When a hoist's chain reaches either end of its travel, a loose cap on the chain meets the underside of a hardened plate, presses a limit switch and passes the knock to a coil spring. The chain is 16.8 mm wide and runs freely through the cap's middle. Measured from the chain's line, the switch's 4 mm plunger stands up to 17.3 mm out, at any angle, and the plate's funnelled opening is up to 28 mm across. The spring has 32 mm outside and 26 mm inside diameter and must stay attached to the cap. The cap arrives at up to 265 mm/s. Beside the plate, a clip on the coiled cable round it stands 23.1 mm from the chain's line. Each hoist has two, so 4,000 a year.

The cap can arrive turned any way round, so it is fully round: a ring whose flat face always meets the plunger. The plunger's far edge lies 17.3 + 2 = 19.3 mm out. The 42 mm ring reaches 21 mm and its flat, inside the chamfer, 20.5 mm, or 19.4 mm with the cap 1.1 mm off centre on the chain. It also bridges the 28 mm funnel and clears the cable's clip by 23.1 - 21 = 2.1 mm, or by 1 mm when off centre.

A 19 mm bore gives the chain 2.2 mm of play. Below the ring, a neck 26.5 mm across and 5 mm long presses into the spring's 26 mm inside and holds it by 0.5 mm. The inside of an ordinary coiled spring varies by up to about 0.4 mm either way, so the grip is 0.1 to 0.9 mm. On a 26.1 mm neck, a spring of 26.4 mm would sit loose by 0.3 mm. At the tightest, the neck bends the end coil's 3 mm wire to about 660 MPa, less than half of spring wire's strength. The neck's chamfered tip, 25.5 mm across, still enters a spring of 25.6 mm. The ring is 8 mm thick, and the spring's end coil bears on its underside.

C45 takes the repeated knocks on steel. The cap is turned, bored and parted off a bar in one clamping, then blackened. Chamfers of 0.5 mm break the free outer edges.

The part in CadQuery (millimetres):

```python
"""Buffer cap."""

import cadquery as cq

CAP_RING = (42, 8)
TIGHT = 0.5  # a coiled spring's inside varies by up to 0.4 either way
CHAIN_WAY, SPRING_SEAT = 19, (26 + TIGHT, 5)
EDGE = 0.5  # chamfer on each free corner

seat = (
    cq.Workplane("XY")
    .circle(SPRING_SEAT[0] / 2)
    .extrude(-SPRING_SEAT[1])
    .edges("<Z")
    .chamfer(EDGE)
)

cap = (
    cq.Workplane("XY")
    .circle(CAP_RING[0] / 2)
    .extrude(CAP_RING[1])
    .edges("%CIRCLE")
    .chamfer(EDGE)
    .union(seat)
    .faces(">Z")
    .workplane()
    .hole(CHAIN_WAY)
    .edges("%CIRCLE")
    .edges(cq.selectors.RadiusNthSelector(0))
    .chamfer(EDGE)
)

result = cap
```
